A sweeper needs at least 25 litres of water above the outlet, filled through its right door. The tank stands on a shelf 466 mm wide between its lips and 250 mm deep, whose middle is the datum. The lips are 32 mm high; the right one runs from the front to 7 mm behind the middle, and is cut away from there to the rear. Upright panels limit it to 240 mm on either side. Only on the right, more than 26 mm behind the middle, is there room out to 360 mm. The filler takes a 50 mm plug and must lie at least 280 mm to the right. The outlet, on the rear face near the base, takes a bush for a 22 mm hole. Two straps, 30 mm wide, cross it from front to rear, 90 mm to each side. Jolts, sun and frost with the tank empty; 200 a year.

The water and the filler's reach ask for a hollow L-shape without seams. Rotomoulding makes it in one piece, and its tools are cheap enough for 200 a year. HDPE does not rust and bears knocks.

The main body is 460 × 250 × 280 mm. A neck of the full height, 94 mm deep, reaches 112 mm further right behind the panel and has the filler on top, 295 mm from the middle. The outlet sits under it, 32 mm above the base. About 28 litres lie above that.

Such mouldings stray by about 1%, or 4.6 mm on the length, and the shelf leaves 6 mm in all. Walls are 5 mm. Edges are rounded by at least 16 mm, so that powder fills them evenly and the straps bear on no sharp corner. Filler and outlet are cut after moulding, which gives their plug and bush clean edges.

The model, in CadQuery:

```python
"""Tank."""

import cadquery as cq

TANK = (460, 250, 280)
TANK_WALL = 5
TANK_R = 16
FILLER_D = 50
OUTLET_Z = 32
SPOUT = (112, 94)
FILLER = (SPOUT[1] / 2 - TANK[0] / 2 - SPOUT[0], (TANK[1] - SPOUT[1]) / 2)
OUTLET_D = 22


def tank_body(inset=0):
    x, y, r = TANK[0] / 2 - inset, TANK[1] / 2 - inset, TANK_R + 5
    spout_y = TANK[1] / 2 - SPOUT[1] + inset
    corners = [(-x, -y), (x, -y), (x, y), (-x - SPOUT[0], y), (-x - SPOUT[0], spout_y), (-x, spout_y)]
    inner_corner = cq.selectors.NearestToPointSelector((-x, spout_y, TANK[2] / 2))
    return (
        cq.Workplane("XY", origin=(0, 0, inset))
        .polyline(corners)
        .close()
        .extrude(TANK[2] - 2 * inset)
        .edges(cq.selectors.ParallelDirSelector(cq.Vector(0, 0, 1)) - inner_corner)
        .fillet(r - inset)
        .edges(inner_corner)
        .fillet(r + inset)
        .faces("|Z")
        .edges()
        .fillet(TANK_R - inset)
    )


filler = cq.Workplane("XY", origin=(*FILLER, TANK[2] - 10)).circle(FILLER_D / 2).extrude(10)
outlet = cq.Workplane("XZ", origin=(FILLER[0], TANK[1] / 2, OUTLET_Z)).circle(OUTLET_D / 2).extrude(10)

result = tank_body().cut(tank_body(TANK_WALL)).cut(filler).cut(outlet)
```
